This is the lower cover round the end of a driverless carrier, 240 a year. From the vehicle's centre and the ground, it continues side panels at x = ±427 that end at y = 622, and lines up with a hood of the same plan: corner radius 80, end bowed at radius 6,000, nose at y = 1,200.

A laser scanner looks out above it, as low as 193 mm; its housing then reaches down to 176 mm, over the ledge at one corner. Behind, the frame stands at x = ±360 and y = 1,064. A steel band 13 mm inside the plan, its top at 171.6 mm and its foot at 27 mm, supports the cover and should meet low obstacles first. Two M8 posts end at x = ±423.5, y = 672, height 101; their screws have 10.5 mm bushes. Two catches will be bonded inside the nose at x = ±290, 132 to 162 mm up. It must come off for cleaning.

The cover curves round two corners and turns inward at the top. Folding cannot do that in one piece, and an injection mould of this size would not pay at 240 a year. So it is vacuum-formed ABS, from 5 mm sheet that ends up about 3.4 mm thick. The walls have 1° of draft to leave the form, and the upper edge has a 9 mm radius.

The top is at 175 mm. The ledge's underside then rests on the band at 171.6, and the scanner's lowest beam passes 18 mm above. The scanner's housing clears the ledge by only 1 mm at that setting, so the ledge must come out less than 4.4 mm thick there. The ledge is cut back to x = ±364 and y = 1,068, 4 mm short of the frame.

The lower edge starts at 27 mm. From y = 832 it rises at 14°, to about 119 mm at the nose. Low obstacles therefore meet steel, while the catches still have wall behind them.

The sides begin at y = 625, a 3 mm seam. The 11 mm screw holes leave the bushes a little play.

CAD program (CadQuery, mm):

```python
"""End skirt. Vacuum-formed bumper cover with the slot's ledge and an undercut lower edge."""

from math import asin, cos, degrees, radians, sin, sqrt, tan
import cadquery as cq

HALF_LENGTH, HALF_WIDTH = 1200, 427
CORNER, BOW = 80, 6000                  # radii in plan: corners, and the bow of each end
CORNER_X = HALF_WIDTH - CORNER
BOW_Y = HALF_LENGTH - BOW
CORNER_Y = BOW_Y + sqrt((BOW - CORNER) ** 2 - CORNER_X ** 2)
BOW_ANGLE = degrees(asin(CORNER_X / (BOW - CORNER)))
DIAGONAL = (90 - BOW_ANGLE) / 2         # the way a corner faces
HOOD_START = 625
CLEARANCE = 27
SLOT_LOW = 175
UNDERCUT, UNDERCUT_Y = 14, 832          # the end skirt's lower edge rises from here
DRAFT = 1                               # on the formed covers
SKIRT_T, SKIRT_EDGE, LEDGE_X, LEDGE_Y = 3.4, 9, 364, 1068
COVER_SCREW_Y = 672
SKIRT_SCREW_Z = 101
COVER_HOLE = 11


def plan(inset, start, z=0):
    """One end of the body seen from above, drawn in by inset, from y = start."""
    x, r = HALF_WIDTH - inset, CORNER - inset
    on_corner = lambda angle, side=1: (side * (CORNER_X + r * cos(radians(angle))), CORNER_Y + r * sin(radians(angle)))
    return (
        cq.Workplane("XY", origin=(0, 0, z))
        .moveTo(-x, CORNER_Y)
        .lineTo(-x, start)
        .lineTo(x, start)
        .lineTo(x, CORNER_Y)
        .threePointArc(on_corner(DIAGONAL), on_corner(2 * DIAGONAL))
        .threePointArc((0, HALF_LENGTH - inset), on_corner(2 * DIAGONAL, -1))
        .threePointArc(on_corner(DIAGONAL, -1), on_corner(0, -1))
        .close()
        .val()
    )


FORM_START = HOOD_START - 60            # the formed sheets run past the seam and are trimmed
skirt_inset = lambda z: (z - SKIRT_SCREW_Z) * tan(radians(DRAFT))


def skirt_body(wall=0, below=0):
    """The drafted body of the skirt, with its rounded upper edge."""
    ends = [plan(skirt_inset(z) + wall, FORM_START, z) for z in (CLEARANCE - below, SLOT_LOW - wall)]
    body = cq.Workplane(obj=cq.Solid.makeLoft(ends, True))
    return body.faces(">Z").edges("not <Y").fillet(SKIRT_EDGE - wall)


LEDGE_R = 6

# side view of what is left after trimming at the seam and along the undercut
far = HALF_LENGTH + 50
undercut_z = lambda y: CLEARANCE + (y - UNDERCUT_Y) * tan(radians(UNDERCUT))
trim = (
    cq.Workplane("YZ")
    .moveTo(HOOD_START, undercut_z(HOOD_START))
    .lineTo(far, undercut_z(far))
    .lineTo(far, SLOT_LOW + 50)
    .lineTo(HOOD_START, SLOT_LOW + 50)
    .close()
    .extrude(HALF_WIDTH + 20, both=True)
)

ledge = (
    cq.Workplane("XY", origin=(0, 0, SLOT_LOW - 10))
    .box(2 * LEDGE_X, LEDGE_Y, 20, centered=(True, False, False))
    .edges("|Z and >Y")
    .fillet(LEDGE_R)
)

skirt_holes = (
    cq.Workplane("YZ", origin=(0, COVER_SCREW_Y, SKIRT_SCREW_Z))
    .circle(COVER_HOLE / 2)
    .extrude(HALF_WIDTH + 20, both=True)
)

result = (
    skirt_body()
    .cut(skirt_body(SKIRT_T, 10))
    .intersect(trim)
    .cut(ledge)
    .cut(skirt_holes)
)
```
